Needed 20,000 times a year, this outdoor cover surrounds the controls on top of a robotic mower and bears a leaning palm. In mm, with x forward, y across and z up from the lawn, the controls stand on a flat console at z 193: a knob 70 across at x -77, a panel from x -22 to 36, y ±48, a rain sensor pad at x 6 to 28, y 51 to 64, and a stop button at x 55 to 120, y ±37, whose loose hinge pin at x 110, z 197.5 ends at y ±37.5 and must not slide out. Rails of the trim stand at y ±95, closing in to ±82 at x 153; a tongue of it enters from the front, ±57 wide at x 161 and ±37 at x 122; behind, a hand needs room ahead of a grip at x -213. Seats for it lie at z 178 on (-150, ±42), (20, ±81) and (140, ±66), reached from below by 3.9 x 16 thread-forming screws through 3 mm. The shell under it, on which its edge comes down, lies flat at z 165.

Sun and rain call for ASA, and a 3 mm shell open below lets the mould pull straight. Six bosses reach down to the seats at z 178 and take screws from underneath, so the top shows none.

One window from x -126 to 42 frames both knob and panel and leaves 14 mm behind the knob for fingers. Its edge is turned down to 0.4 mm above the console, which hides the gap without pressing on it. The rain pad sits in a notch of the window's edge, and the stop button has an opening that runs into the one for the tongue.

Beside the button, two small blocks stand 1.1 mm outside the ends of the hinge pin. They keep it in, so it needs no clip. Toward the trim's tongue the gap is 0.4 mm. Along the rails, from x -60 forward, it is 1 to 1.4 mm at the top, as the drafted walls lean away from each other. The top is cambered by 2 mm across its width to shed water, and the tail slopes forward as it rises, which widens the hand's room.

CAD program (CadQuery, mm):

```python
"""Deck."""

import math
import cadquery as cq

SIDES = (1, -1)
WALL = 3
LEAN = math.tan(math.radians(1))  # draft of walls
TAPER = math.tan(math.radians(0.65))  # draft of bosses, ribs and bores
SEAM = 0.4  # between covers
BOSS = 8.5
PILOT = 3.1
STOP_X = 110
STOP_Z = 197.5
SHOULDER_Z = 165
DECK_HALF, DECK_FRONT_HALF, DECK_END, TONGUE_END = 95, 82, 153, 161
DECK_NOSE = [(-168, 0), (-167, 21), (-164, 41), (-158, 59), (-149, 74), (-135, 86), (-110, 92), (-60, 94.3), (30, 94.3)]
DECK_FOOT = [(-183, 0), (-182, 22), (-179, 43), (-173, 61), (-163, 76), (-145, 87), (-115, 92.5), (-60, 94.7), (30, 94.7)]
DECK_CROWN = [(-195, 194), (-137, 200), (-80, 202), (0, 203), (60, 203), (120, 200), (165, 192), (185, 186)]
DECK_CAMBER = 2
TONGUE = [(200, 57), (TONGUE_END, 57), (143, 46), (126, 41), (122, 37)]
RECESS, LEDGE, LEDGE_Z = (-138, 52, 68), 10, 199.5  # from x, to x, half width
RECESS_JOG = (-38, 4.5)  # the ledge is so much wider from that x on, beside the panel
DECK_BOSSES = [(x, side * y) for x, y in ((-150, 42), (20, 81), (140, 66)) for side in SIDES]
DECK_SEAT_Z = 178
CONSOLE_Z = 193
RAIN_PAD = (6, 28, 51, 64, 202)
BUTTON = [(55, 198), (57.5, 215), (97, 215), (120, 202)]
BUTTON_HALF = 37


def inset(points, by):
    """The open line through points, moved to its right; by is one distance, or one for each point."""
    moved = []
    for k, (u, v) in enumerate(points):
        (u0, v0), (u1, v1) = points[max(k - 1, 0)], points[min(k + 1, len(points) - 1)]
        step = (by[k] if isinstance(by, list) else by) / math.hypot(u1 - u0, v1 - v0)
        moved.append((u + (v1 - v0) * step, v - (u1 - u0) * step))
    return moved


def both(half):
    """A half outline that starts on the centre line, with its mirror image before it."""
    return [(x, -y) for x, y in half[:0:-1]] + list(half)


def mirrored(half):
    return [*half, *((x, -y) for x, y in half[::-1])]


def spline(points):
    return cq.Edge.makeSpline([cq.Vector(*p) for p in points], parameters=list(range(len(points))))


def lines(*points):
    return [cq.Edge.makeLine(cq.Vector(*a), cq.Vector(*b)) for a, b in zip(points, points[1:])]


def horseshoe(half, z, by, on_to):
    """A closed outline at height z, round where half starts and square at the other end."""
    points = inset(both(half), by[:0:-1] + by)
    points = [(half[-1][0] if k in (0, len(points) - 1) else x, y, z) for k, (x, y) in enumerate(points)]
    tail = [(x, side * y, z) for side in SIDES for x, y in on_to[::side]]
    return cq.Wire.assembleEdges([spline(points), *lines(points[-1], *tail, points[0])])


def tray(x0, x1, y0, y1, r, z0, z1, slope=LEAN):
    """A rounded block whose outline is given at z0 and draws in toward z1; r is one radius, or one for each end."""
    def outline(z, by):
        sketch = cq.Sketch().rect(x1 - x0 - 2 * by, abs(y1 - y0) - 2 * by)
        for end, radius in zip(("<X", ">X"), r if isinstance(r, tuple) else (r, r)):
            if radius:
                sketch = sketch.reset().vertices(end).fillet(max(radius - by, 0.3)).reset()
        return sketch.moved(cq.Location(cq.Vector((x0 + x1) / 2, (y0 + y1) / 2, z)))
    return (
        cq.Workplane("XY")
        .placeSketch(outline(z0, 0), outline(z1, slope * abs(z1 - z0)))
        .loft(ruled=True)
    )


def post(x, y, root, tip, d, slope=TAPER):
    """A round boss or bore along z, d across at its tip and wider toward its root."""
    height = abs(tip - root)
    return cq.Solid.makeCone(
        d / 2 + slope * height, d / 2, height, cq.Vector(x, y, root), cq.Vector(0, 0, math.copysign(1, tip - root))
    )


def pilot(x, y, mouth, end, d=PILOT):
    """The cored hole of a thread-forming screw, d across where the screw grips."""
    slope = math.tan(math.radians(0.55))
    return post(x, y, mouth, end, d - 2 * slope * (abs(end - mouth) - 6), slope)


def deck_plan(by):
    """The deck's half outline from x 60 to the tip of its prong."""
    return [(60, DECK_HALF - by), (DECK_END - by, DECK_FRONT_HALF - by), (TONGUE_END - by, TONGUE[0][1] - 1)]


def deck_top(d):
    """All that lies under the deck's cambered top, d below it."""
    def section(y):
        top = [(x, y, z - d - DECK_CAMBER * (y / DECK_HALF) ** 2) for x, z in DECK_CROWN]
        return cq.Wire.assembleEdges(
            [spline(top), *lines(top[-1], (top[-1][0], y, 140), (top[0][0], y, 140), top[0])]
        )
    return cq.Workplane(obj=cq.Solid.makeLoft([section(y) for y in (-105, 0, 105)]))


def deck_body(d):
    """The deck, d inside its surface."""
    nose = [d * (1.15 if k < 6 else 1) + SEAM for k in range(len(DECK_NOSE))]
    def outline(z):
        t = (z - SHOULDER_Z) / (CONSOLE_Z + 3 - SHOULDER_Z)
        half = [(a + (c - a) * t, b + (e - b) * t) for (a, b), (c, e) in zip(DECK_FOOT, DECK_NOSE)]
        return horseshoe(half, z, nose, deck_plan(d + SEAM + t * 0.4))
    x0, x1, half = RECESS
    return (
        cq.Workplane(obj=cq.Solid.makeLoft([outline(160), outline(208)], True))
        .intersect(deck_top(d))
        .cut(tray(x0 + 4 - d, x1 + d, 4 - half - d, half - 4 + d, (half - 9 + d, 4 + d), LEDGE_Z - d, 210, -1.2))
    )


def recess_window(d, z0=CONSOLE_Z - 5):
    """The opening in the deck's recess, d larger all round."""
    x0, x1, half = RECESS
    jog, wide, narrow = RECESS_JOG[0], half - LEDGE + d, half - LEDGE - RECESS_JOG[1] + d
    return tray(x0 + LEDGE + 2 - d, jog + d, -wide, wide, (wide - 5, 3 + d), z0, 215, -2 * LEAN).union(
        tray(jog - 10, x1 - LEDGE + d, -narrow, narrow, 4 + d, z0, 215, -2 * LEAN)
    )


bosses = cq.Workplane(
    obj=cq.Compound.makeCompound([post(x, y, 205, DECK_SEAT_Z, BOSS - 0.5) for x, y in DECK_BOSSES])
).intersect(deck_top(WALL / 2))

below = cq.Workplane("XY", origin=(0, 0, -100)).box(800, 600, SHOULDER_Z + 100, centered=(True, True, False))
rim = recess_window(2.5).intersect(
    cq.Workplane("XY", origin=(0, 0, CONSOLE_Z + SEAM))
    .box(400, 200, LEDGE_Z - 1 - CONSOLE_Z - SEAM, centered=(True, True, False))
)
deck = (
    deck_body(0)
    .cut(deck_body(WALL))
    .cut(below)
    .union(rim)
    .cut(recess_window(0))
    .union(bosses)
)

# keep the button's pin in
stop = tray(STOP_X - 4, STOP_X + 4, BUTTON_HALF + 1.6, BUTTON_HALF + 3.6, 0, STOP_Z + 1, CONSOLE_Z + SEAM, TAPER)
deck = deck.union(stop).union(stop.mirror("XZ"))

x0, x1, y0, y1, _ = RAIN_PAD
deck = deck.cut(tray(x0 - 0.8, x1 + 0.8, y0 - 0.8, y1 + 0.8, 2.8, CONSOLE_Z - 1, 210, -LEAN))
deck = deck.cut(
    tray(BUTTON[0][0] - 1.5, BUTTON[-1][0] + 6, -BUTTON_HALF - 1, BUTTON_HALF + 1, (5, 0), 190, 210, -LEAN)
)

tongue = (
    cq.Workplane("XY", origin=(0, 0, 100))
    .polyline(mirrored([(TONGUE[0][0], TONGUE[0][1] + SEAM), *inset(TONGUE, SEAM)[1:]]))
    .close()
    .extrude(140)
)
pilots = cq.Workplane(
    obj=cq.Compound.makeCompound([pilot(x, y, DECK_SEAT_Z, 205) for x, y in DECK_BOSSES])
).intersect(deck_top(2.4))
deck = deck.cut(tongue).cut(pilots)

result = deck
```
